Background: a suction pool cleaner draws water and dirt up through an opening into a tray. When the pump stops, the dirt must stay in. This part closes the opening.

Requirements, measured from the hinge axis:
- The opening is 117 mm wide. Its rim slopes down at 17° toward the front and ends 40 mm from the axis.
- Two open-topped seats carry the hinge. They are 3.4 mm wide, start 16.5 mm either side of the middle, and have a 4.84 mm bore behind lips 4.4 mm apart.
- A net lies 21 mm above the axis and must not be touched.
- Two ribs, 10 mm either side of the middle, have their tops 5.1 mm below the axis and run back to 10 mm behind it. They may serve as a stop at 45° of opening.
- The flow opens it; it must shut unaided under water, also after the tray has been tipped out.
- Chlorinated water with sand. 100,000 a year.

Shutting unaided under water calls for a material denser than water, and the hinge must snap in and run wet. Acetal does both: about 11 cm³ at 0.41 g/cm³ over water gives 0.04 N to close it, and the flow lifts that easily.

The plate is 121 × 41 × 2 mm, so it overlaps the opening by about 2 mm at each side and 1 mm at the front.

A 4.6 mm round runs along the hinge for 47 mm. Two slots, 4.4 mm wide and 7 mm deep, bare it where the seats are; there it snaps past the 4.4 mm lips and turns freely in the 4.84 mm bore.

Behind the hinge stands a heel, 26 mm wide and 10 mm long. It meets the two ribs, so the flap can't fall over backwards when the tray is emptied. The flow lifts the hinge by 0.34 mm, up to the lips; the heel then stops the flap at 44°, with the free edge 1.1 mm below the net. With the hinge centred in its bore, the flap stops at 42° and 2.9 mm below the net. A 9 mm heel would stop it at 45° and 0.9 mm below the net with the hinge centred, but with the hinge lifted the flap would tilt 2.6° further about its heel, and its edge would reach 1.1 mm past the net's underside. The mould parts in the middle plane, without slides.

The part in build123d (millimetres):

```python
"""Intake flap."""

import functools
from math import radians, tan
from build123d import *

DRAFT = 1
RIB_DRAFT = 0.6
INTAKE_W = 119
FLAP_LUG_X = 23.5
FLAP_LUG_W = 14
TRUNNION_D = 4.6
FLAP_L = 41
FLAP_T = 2
HEEL_W = 26
HEEL_L = 10  # keeps the free edge off the net even when the flow lifts the hinge to the lips


def lean(height, angle=DRAFT):
    return height * tan(radians(angle))


CUT = Mode.SUBTRACT


def post(d, z0, z1, at=(0, 0), angle=RIB_DRAFT):
    """A round of diameter d at z0 that narrows toward z1; with a negative angle it widens."""
    plane = Plane((*at, z0), x_dir=(1, 0, 0), z_dir=(0, 0, z1 - z0))
    if not angle:
        return Solid.make_cylinder(d / 2, abs(z1 - z0), plane)
    return Solid.make_cone(d / 2, d / 2 - lean(abs(z1 - z0), angle), abs(z1 - z0), plane)


def along_x(x, y, z, turn=0, outward=1):
    """The place of a piece whose own Z runs along X, or against it."""
    return Pos(x, y, z) * Plane.YZ.location * Rot(0, 0, turn) * Rot(0 if outward > 0 else 180, 0, 0)


@functools.cache
def make_intake_flap():
    """Heavier than water, it shuts the intake when the pump stops. Its hinge is the X axis, and it reaches toward -Y."""
    half, cradle = INTAKE_W / 2 + 1, FLAP_LUG_X - FLAP_LUG_W / 2
    with BuildPart() as flap:
        with BuildSketch(Plane.XY.offset(-FLAP_T / 2)):
            with Locations((0, -FLAP_L / 2)):
                RectangleRounded(2 * half, FLAP_L, 3)
            with Locations((cradle + 1.7, 0), (-cradle - 1.7, 0)):
                Rectangle(4.4, 14, mode=CUT)
            # The heel is its stop when open, and keeps it from falling over when the tray is tipped out
            Rectangle(HEEL_W, HEEL_L, align=(Align.CENTER, Align.MIN))
        extrude(amount=FLAP_T)
        add(post(TRUNNION_D, -FLAP_LUG_X, FLAP_LUG_X, angle=0).moved(along_x(0, 0, 0)))
    return flap.part


result = make_intake_flap()
```
